Please design the stiffener that stands inside a cart's box girder where a cross beam meets it. The girder's two webs are 230 mm apart inside. From the deck's underside, our datum, it is 305 mm down to the bottom strip. The beam ends on the other side of the inner web, in the same plane, and brings up to 40 kN of shear. Your piece keeps that web square to the deck.

The welder reaches only the deck and the inner web; the outer web and the strip close the box afterwards. Long fillet welds run in the box's two corners under the deck, and the cells on both sides should not be sealed off from each other. Dry indoor use, painted. We need 400 a year.

A flat plate across the girder does this, laser-cut from S235, 10 mm thick like the inner web and the deck it is welded to. It fills the 230 x 305 mm opening, so it sets the web's angle during welding as well as holding it later.

All four corners are cut off at 20 mm. That clears the long corner welds, and the gaps vent one cell into the next.

Little load crosses the middle, so I cut a 100 mm hole there, which saves 0.6 kg. Even if the whole 40 kN went through the plate, the upright section through the hole has 205 x 10 mm left: 40,000/2,050 = 20 MPa. There is nothing to bend or machine.

The model, in build123d:

```python
"""Middle diaphragm."""

from build123d import *

RAIL_Z = 20  # the rail heads
HEIGHT = RAIL_Z + 560
PLATE = 10
UNDER_DECK = HEIGHT - PLATE
GIRDER_W = 250
GIRDER_ROOM = GIRDER_W - 2 * PLATE
ARCH_Z = RAIL_Z + 230
STRIP_INSET = 5  # the bottom strips lie this far inside the webs' edges, for a fillet weld
SNIPE, MANHOLE_D = 20, 100  # weld clearance and lightening hole of the diaphragms


def diaphragm(web_edge, pierced):
    """A plate across the girder, hanging from y = 0 down to the bottom strip. Its sniped corners vent the cells."""
    high = UNDER_DECK - web_edge - STRIP_INSET - PLATE
    with BuildSketch() as plate:
        Rectangle(GIRDER_ROOM, high, align=(Align.CENTER, Align.MAX))
        chamfer(plate.vertices(), SNIPE)
        if pierced:
            with Locations((0, -high / 2)):
                Circle(MANHOLE_D / 2, mode=Mode.SUBTRACT)
    return plate.sketch


with BuildPart() as plate:
    extrude(diaphragm(ARCH_Z, True), PLATE)

result = plate.part
```
